A pump unit needs an outlet where the patient plugs in the glove's hose and which joins three lines inside. It sits in a 3 mm housing wall that is split through the middle of a 10.1 mm hole; above and below the split both faces of the wall lean inward by 2 degrees. Distances run along the hole's axis from the wall's outer face, outward positive. The plug has a 6.3 mm nose ending at -5.5 with an O-ring at -2.5, a 7.1 mm shank, two opposite 2.2 mm pins at +4 (9.6 over their ends) and a shoulder at +9.3 that carries a rubber ring with a 2 mm cord. It is pushed in and turned by 55 degrees. Inside, 5 x 3 mm tubes arrive from left, right and behind, the side ones at -11.5. Two ribs of the lower housing stand 8.2 mm to either side of the axis, ending 2.1 mm below it. Air from -0.55 bar, the suction that opens the hand, up to 1.1 bar; 20,000 a year.

The split wall lets me trap the socket without a nut: two 14 mm flanges straddle the wall with 0.11 mm of play. At the split it is 0.35 mm, but the leaning wall takes 7 x tan 2° = 0.24 mm of that at the inner flange's edge. Turning the plug would spin it, so ears 18 mm across lie over the two ribs.

The barrel is 10 mm outside and its bore 6.5 mm, which squeezes the O-ring on the nose. It widens to 7.3 mm for the shank, so the ring enters without scraping. Its front face lies at +7.5, 1.8 mm from the plug's shoulder, and the 2 mm ring between them acts as a spring. Two slots lead the pins round to seats behind catches 0.3 mm high, and that spring holds them there. The air loads the bayonet little: 33 mm² x 0.11 = 3.6 N. The ring adds some 5 N, and a tug on the hose far more: at 50 N, each pin bears on the hook in front of it with about 30 N. That hook is 1.25 mm thick and 2.4 mm deep, and the pin sits 1.2 mm from its root, so it bends at 30 N x 1.2 mm / 1.2 mm³ = 30 N/mm², about half of acetal's yield. Suction pulls the plug inward with 33 mm² x 0.055 = 1.8 N, too little to lift the pins over the catches.

Three barbs with 1.8 mm passages meet behind the bore. Acetal takes the rubbing of pins and catches. The mould parts through the barbs, with a slide in each of the four mouths.

The model, in CadQuery:

```python
"""Air socket. A bayonet socket with three barbs behind it; two flanges straddle the housing's wall. Each slot ends in a seat behind a catch.
The hole's axis is y, outward positive, and z is up; the wall's outer face lies at y = 67.5, so a distance from that face is y - 67.5."""

import cadquery as cq

TUBE_BORE = 3
BARB_L = 5
BARB_GRIP = 0.9
STEM_GRIP = 0.3
AIR_D = 1.8
PORT_D = 4.4
UNIT_L = 135
UNIT_WALL = 3
SOCKET_Y, SOCKET_ARM, SOCKET_D, SOCKET_BORE, SOCKET_FLOOR, SOCKET_END, SOCKET_EAR = 56, 4, 10, 6.5, 61, 75, 4
BAYONET_Y = 71.5
BAYONET_D = 2.2
BAYONET_CATCH = 0.3
O_RING_Y = 65
SOCKET_MOUTH = 7.3


def turned(profile):
    """A round body about y from (radius, y) points."""
    return cq.Workplane("XY").polyline(profile).close().revolve(360, (0, 0, 0), (0, 1, 0))


def barb(root):
    """(radius, y) along a hose barb, from its root to its tip."""
    stem, crest = (TUBE_BORE + STEM_GRIP) / 2, (TUBE_BORE + BARB_GRIP) / 2
    return [(stem, root), (stem, root + BARB_L / 2), (crest, root + BARB_L / 2), (TUBE_BORE / 2, root + BARB_L)]


def spout(d, root):
    """A solid stub along y that ends in a barb."""
    return turned([(0, 0), (d / 2, 0), (d / 2, root), *barb(root), (0, root + BARB_L)])


def socket_bores():
    """The plug's bore, the passage of the barb behind it, and those of the two side barbs."""
    reach = SOCKET_ARM + BARB_L + 1
    mouth = turned([(0, SOCKET_Y - 1.5), (1.2, SOCKET_Y - 1.5), (1.2, SOCKET_FLOOR - 1.5), (SOCKET_BORE / 2, SOCKET_FLOOR), (SOCKET_BORE / 2, O_RING_Y + 3), (SOCKET_MOUTH / 2, O_RING_Y + 4.5), (SOCKET_MOUTH / 2 + 0.1, SOCKET_END), (0, SOCKET_END)])
    rear = cq.Workplane("XZ", origin=(0, SOCKET_Y - 1.5, 0)).circle(AIR_D / 2).extrude(reach - 1.5)
    sides = cq.Workplane("YZ", origin=(0, SOCKET_Y, 0)).circle(AIR_D / 2).extrude(reach, both=True)
    return [mouth, rear, sides]


r, inner, outer = SOCKET_D / 2, UNIT_L / 2 - UNIT_WALL - 0.3, UNIT_L / 2 + 0.05
flanges = [(r, inner - 1.5), (r + 2, inner - 1.5), (r + 2, inner), (r, inner), (r, outer), (r + 2, outer), (r + 2, outer + 1.5), (r, outer + 1.5)]
pin, seat = BAYONET_D / 2 + 0.1, BAYONET_Y + BAYONET_D / 2
back, catch = BAYONET_Y - pin - BAYONET_CATCH - 0.1, [(1.9, seat + 0.3), (1.1, seat - BAYONET_CATCH), (0.85, seat - BAYONET_CATCH), (0.4, seat)]
slot = (
    cq.Workplane("XY", origin=(0, 0, 0.9))
    .polyline([(-pin, back), (r + 1, back), (r + 1, SOCKET_END), (catch[0][0], SOCKET_END), *catch, (-pin, seat)])
    .close()
    .extrude(SOCKET_D - 0.9)
)

socket = turned([(0, SOCKET_Y - 3), (2.9, SOCKET_Y - 3), (2.9, SOCKET_FLOOR - 2.2), (r, SOCKET_FLOOR - 0.6), *flanges, (r, SOCKET_END), (0, SOCKET_END)])
ears = cq.Workplane("XY", origin=(0, inner - 0.75, 0)).box(2 * (SOCKET_ARM + BARB_L), 1.5, SOCKET_EAR)  # ears against turning
socket = socket.union(ears)
for turn in (90, 180, 270):
    socket = socket.union(spout(PORT_D, SOCKET_ARM).rotate((0, 0, 0), (0, 0, 1), turn).translate((0, SOCKET_Y, 0)))
for cut in socket_bores() + [slot.rotate((0, 0, 0), (0, 1, 0), turn) for turn in (0, 180)]:
    socket = socket.cut(cut)

result = socket
```
